A sliding rod leaves an air cylinder through this piece, which closes the bore, guides the rod and stops the piston. Depths run inward from its outer face.

- A retaining ring bears on the outer face.
- Housing: 18.015 mm seat to 1.65 mm deep, a tapered lead-in to 2.45 mm, then a 16.015 mm bore.
- Air enters through a 1.2 mm hole in the bore's wall, centred at 5.5 mm, and must reach the piston.
- Rod: 7.98 mm, greased. Side loads reach 52 N at the outer end, 47 N at the inner.
- Seals: U-ring 8 x 12 x 2.2 on the rod; O-ring 14 x 1 to the bore.
- The piston's 13 mm boss strikes the inner end at 6.5 mm, with a load energy of 0.038 J, and pushes with up to 302 N.
- The ring must spring in without force on this piece.
- 10,000 a year.

The rod needs a hard, true guide in little length. Hard-anodised 6061-T6 gives one without a separate bush. Guide, seats and both grooves are turned in one chucking, so they share an axis.

The rod seal's groove starts 2.8 mm in. That leaves chamfered lands of 2.6 and 0.9 mm, which bear up to 47 / (8 × 0.9) = 6.5 MPa; wear is to be tested. The guide is cut to 8.04 mm to leave room for the coat.

The O-ring groove starts at 2.7 mm, just past the housing's lead-in, and its 14.4 mm root squeezes the cord by about a fifth. Behind it the last 1.6 mm is necked to 14.6 mm, so air can flow round it to the piston.

The seal groove is 12 mm across, so the 13 mm boss also meets solid wall outside it. The flange is 1.5 mm thick, which leaves 0.15 mm of end play for the ring.

CAD program (build123d, mm):

```python
"""Collar."""

from build123d import *

BORE_D = 16
EDGE_BREAK = 0.2
ANODISE_ROOM = 0.04  # the guide is cut so much larger, and ends within H9 once anodised
SEAT_D = 18
COLLAR_L = 6.5
FLANGE_L = 1.5
COLLAR_PLAY = 0.08  # under the nominal diameter, before anodising
COLLAR_NECK_D = 14.6  # leads the front port's air into the bore
COLLAR_NECK_L = 1.6
GASKET_CORD = 1
GASKET_GROOVE_D = 14.4
GASKET_GROOVE_W = 1.4
GASKET_GROOVE_AT = 2.7  # from the collar's face
ROD_GROOVE_D = 12
ROD_GROOVE_W = 2.6
ROD_GROOVE_AT = 2.8  # the long land ahead of it takes the greater of the rod's two side loads
GUIDE_D = 8
FLANGE_D = SEAT_D - COLLAR_PLAY
SPIGOT_D = BORE_D - COLLAR_PLAY
GUIDE_CUT_D = GUIDE_D + ANODISE_ROOM
DOWN = (Align.CENTER, Align.CENTER, Align.MAX)


def rims(part, diameter, *heights):
    """The round edges of that diameter at those heights."""
    return [e for e in part.edges().filter_by(GeomType.CIRCLE)
            if abs(2 * e.radius - diameter) < 1e-3 and any(abs(e.arc_center.Z - z) < 1e-3 for z in heights)]


with BuildPart() as collar:
    Cylinder(FLANGE_D / 2, FLANGE_L, align=DOWN)
    Cylinder(SPIGOT_D / 2, COLLAR_L - COLLAR_NECK_L, align=DOWN)
    Cylinder(COLLAR_NECK_D / 2, COLLAR_L, align=DOWN)
    Hole(GUIDE_CUT_D / 2)
    chamfer(rims(collar, FLANGE_D, 0, -FLANGE_L) + rims(collar, SPIGOT_D, COLLAR_NECK_L - COLLAR_L)
            + rims(collar, COLLAR_NECK_D, -COLLAR_L) + rims(collar, GUIDE_CUT_D, 0, -COLLAR_L), EDGE_BREAK)
    # Grooves for the rod seal and the tube gasket
    with Locations((0, 0, -ROD_GROOVE_AT)):
        Cylinder(ROD_GROOVE_D / 2, ROD_GROOVE_W, align=DOWN, mode=Mode.SUBTRACT)
    with BuildSketch(Plane.XZ):
        with Locations((GASKET_GROOVE_D / 2, -GASKET_GROOVE_AT)):
            Rectangle(GASKET_CORD, GASKET_GROOVE_W, align=(Align.MIN, Align.MAX))
    revolve(axis=Axis.Z, mode=Mode.SUBTRACT)

result = collar.part
```
